For packing, the pole of a sweeper comes apart, and the buyer clicks it together without tools. Design the piece that stays in the lower tube and receives the upper one.

Datum: the lower tube's top edge. Both tubes are 21 mm outside. The lower one is reamed to 19 mm for 32 mm down, and a return spring, 17.5 mm outside and 15.3 mm inside, needs a seat 30 mm below the datum. The upper tube's end is reamed to 19 mm for 62 mm, with a 6.3 mm hole in its front, 6 mm from its edge.

A bought 6 mm catch button on a 7 mm wide leaf spring locks the joint from inside; it is made for a 14 mm bore, and its button is a long one that reaches 12.7 mm from the tubes' axis.

At the button the pole may see 30 N m of bending. It also takes 150 N each way along its axis and 2.5 N m of twist. The joint must not feel loose at the grip, 760 mm up. Volume is 30,000 a year.

Close fits on both ends and a strong wall point to a turned part, so I cut it from thick 6061-T6 tube.

The lower spigot is 30 mm long and 19.06 mm across, a press fit, and its end face seats the spring. A groove runs all round it 6 mm below the datum. Dimples punched in the tube drop into it at any angle, so nothing needs clocking.

A band 2 mm high and as wide as the tubes takes the push from the upper one. Above it the free spigot is 60 mm long and 18.92 mm across. With 0.08 mm of play, the grip moves 0.08 x 760 / 60, about 1 mm, to each side of the middle, so 2 mm from stop to stop. Both ends have short leads.

The 14 mm bore suits the button's leaf. A 6.3 mm hole, 6 mm above the band, lets the button out. That is the weakest section: 30 N m / 320 mm³ is 94 MPa, against a yield of 275.

CAD program (OpenSCAD, mm):

```openscad
// Coupling. Pressed into the lower tube, which is dimpled into its groove; the upper tube slips over its upper end.

$fn = 96;

TUBE_D = 21;
SEAT_D = 19;
TURNED_TIGHT = 0.06;
SLIP = 0.08;
BAND_H = 2;
COUPLING_IN = 30;
COUPLING_OUT = 60;
COUPLING_BORE = 14;
LEAD = 0.4;
LEAD_L = 1.5;
DIMPLE_DEPTH = 0.6;
DIMPLE_END = 6;
DIMPLE_GROOVE_W = 3.15;
BUTTON_D = 6;
BUTTON_END = 6;
BUTTON_PLAY = 0.15;

low = (SEAT_D + TURNED_TIGHT) / 2;
high = (SEAT_D - SLIP) / 2;
top = BAND_H + COUPLING_OUT;
bore = COUPLING_BORE / 2;
floor = SEAT_D / 2 - DIMPLE_DEPTH;
groove = [for (side = [-1, 1]) -DIMPLE_END + side * DIMPLE_GROOVE_W / 2];

// A solid of revolution about z, from its corners [radius, z].
module turned(corners) {
    rotate_extrude()
        polygon(corners);
}

module coupling() {
    turned([
        [bore, -COUPLING_IN], [low - LEAD, -COUPLING_IN], [low, LEAD_L - COUPLING_IN],
        [low, groove[0]], [floor, groove[0]], [floor, groove[1]], [low, groove[1]],
        [low, 0], [TUBE_D / 2, 0], [TUBE_D / 2, BAND_H], [high, BAND_H],
        [high, top - LEAD_L], [high - LEAD, top], [bore, top],
    ]);
}

module button_hole() {
    translate([0, 0, BAND_H + BUTTON_END])
        rotate([90, 0, 0])
            cylinder(h = TUBE_D, r = BUTTON_D / 2 + BUTTON_PLAY);
}

difference() {
    coupling();
    button_hole();
}
```
